A delta robot's tool is fed by a 4 mm air tube and two 3.2 mm cables that run down one of its arms. Design the piece that holds them there, side by side. We need 150 a year.

Datum: the arm's front face, on its centreline, 67.5 mm from the shoulder axis; x points to the elbow. The arm is 20 mm deep and 10 mm thick. It has two 2.7 mm holes, at (−3, 5.2) and (3, −5.2), for M2.5 screws from behind that reach 6 mm past the face. Toward the shoulder, a round cap of 22.5 mm radius stands 8.1 mm off this face, and the leads must pass over it. Beyond the elbow they continue 26.5 mm off the face.

The arm shakes the piece at about 70 m/s². The leads arrive with their plugs fitted, get replaced on site, and mustn't chafe.

Because the leads come with plugs on, they have to be laid in from above, not threaded through. I mill a small block of black acetal, 16 × 18 × 15 mm. It is light, and kind to cable jackets.

The height carries the leads over the shoulder cap: the trough's floor is 13 mm off the arm and the cap reaches 8.1 mm. It also brings them part of the way out to their path beyond the elbow. The trough is 11 mm wide, for 10.4 mm of tube and cables, and 2 mm deep. At both ends of the block the leads flex with every swing of the arm, and would chafe on sharp edges there, so I round the trough's ends to 1 mm, along the floor and up both sides.

A 3.2 mm tunnel crosses the block below the trough. A cable tie goes through it and over the leads, and a fitter cuts it to replace them. The upper edges are chamfered 2 mm, so the tie bends gently. Two blind M2.5 threads, 6.8 mm deep, take the screws from behind and end below the tunnel.

The model, in CadQuery:

```python
"""Cable saddle."""

import math
import cadquery as cq

PITCH = {2.5: 0.45, 3: 0.5, 4: 0.7, 5: 0.8, 6: 1, 8: 1.25, 12: 1.75, 25: 1.5}
DRILL_POINT = 140
ARM_HOLE_DX = 6
ARM_HOLE_Y = 5.2
SADDLE, SADDLE_EDGE, SADDLE_TROUGH, SADDLE_THREAD = (16, 18, 15), 2, (11, 4), 6.8
TROUGH_END_R = 1  # the leads flex over the trough's ends, so these are rounded
TUNNEL_D = 3.2
TUNNEL_Z = 9.5


def tap_drill_depth(size, thread):
    return thread + 1.6 * PITCH[size]


def blind_hole(size, depth, drill, drilled):
    """A tapped or reamed hole down from z = 0, with the drill's run-on and point."""
    point = drill / 2 / math.tan(math.radians(DRILL_POINT / 2))
    section = [(0, 0), (size / 2, 0), (size / 2, -depth), (drill / 2, -depth), (drill / 2, -drilled), (0, -drilled - point)]
    return cq.Workplane("XZ").polyline(section).close().revolve(360, (0, 0), (0, 1))


def tapped(size, thread):
    return blind_hole(size, thread, size - PITCH[size], tap_drill_depth(size, thread))


SADDLE_SPOTS = [(-ARM_HOLE_DX / 2, ARM_HOLE_Y), (ARM_HOLE_DX / 2, -ARM_HOLE_Y)]

trough = cq.Workplane("YZ").center(0, SADDLE[2]).slot2D(*SADDLE_TROUGH).extrude(SADDLE[0], both=True)
trough_ends = cq.selectors.BoxSelector(
    (-SADDLE[0], -SADDLE_TROUGH[0] / 2, TUNNEL_Z),
    (SADDLE[0], SADDLE_TROUGH[0] / 2, SADDLE[2]),
)
tunnel = cq.Workplane("XZ").center(0, TUNNEL_Z).circle(TUNNEL_D / 2).extrude(SADDLE[1], both=True)

saddle = (
    cq.Workplane("XY")
    .box(*SADDLE, centered=(True, True, False))
    .edges("|X and >Z")
    .chamfer(SADDLE_EDGE)
    .cut(trough)
    .faces("|X")
    .edges(trough_ends)
    .fillet(TROUGH_END_R)
    .cut(tunnel)
)

thread_hole = tapped(2.5, SADDLE_THREAD).rotate((0, 0, 0), (1, 0, 0), 180)
for x, y in SADDLE_SPOTS:
    saddle = saddle.cut(thread_hole.translate((x, y, 0)))

result = saddle
```
